The gears of a small servo turn on 2 mm hardened steel pivots whose ends stand in a glass-filled nylon case. The nylon would creep under such thin steel, so something must spread the load.

- Pivots: one fixed pin, 2 mm with 0 to 0.005 mm under size, and one turning shaft with journals of 1.985 mm at up to 770 rpm, greased.
- Load: 170 N at the worst end for 2 s, a third of that for long periods.
- Pressure on the nylon: 25 MPa at most.
- The moulded seat will be made 0.05 mm smaller than the part and has a 0.3 mm lead-in that carries no load.
- Room: 6 mm across, 2.05 mm deep from the seat's floor to the nearest gear.
- 120,000 a year, four to a servo.

Phosphor bronze runs well against a greased steel journal and is stiff enough to spread the load. The part is a plain ring, turned from bar, so one piece serves all four places.

Outside it is 5 mm across and 2 mm long. Taking off the seat's lead-in and the ring's own 0.15 mm chamfer leaves 1.55 mm that bears: 170 / (5 × 1.55) = 22 MPa. A 4 mm ring would give 27 MPa, over the limit.

The bore is 2 mm. The fixed pin slides in closely, and the turning journal gets 0.015 mm of running play.

The outer chamfer leads the ring into its seat. At the other end the bore has a 0.15 mm countersink, which guides the pivot in when the case is closed over it.

CAD program (FreeCAD, mm):

```python
"""Pivot bush. Spreads a pivot's load over the nylon: 22 MPa at stall in the most loaded seat, 7 at the rated torque."""

import FreeCAD as App
import Part
from FreeCAD import Vector

SMALL_LEAD_IN = 0.15
PIVOT_D = 2
BUSH_D = 5
BUSH_LEN = 2


def countersunk(x, y, z, d, lead_in, way):
    """The lead-in cone of a hole of diameter d whose mouth at z opens up (way 1) or down (way -1)."""
    return Part.makeCone(d / 2 + lead_in, d / 2, lead_in, Vector(x, y, z), Vector(0, 0, -way))


bore = PIVOT_D
outside_d = BUSH_D
length = BUSH_LEN

bush = Part.makeCylinder(outside_d / 2, length)
bush = bush.makeChamfer(SMALL_LEAD_IN, [e for e in bush.Edges if e.CenterOfMass.z < 1e-6])
bush = bush.cut(Part.makeCylinder(bore / 2, length))
bush = bush.cut(countersunk(0, 0, length, bore, SMALL_LEAD_IN, 1))

result = bush
Part.show(result)
```
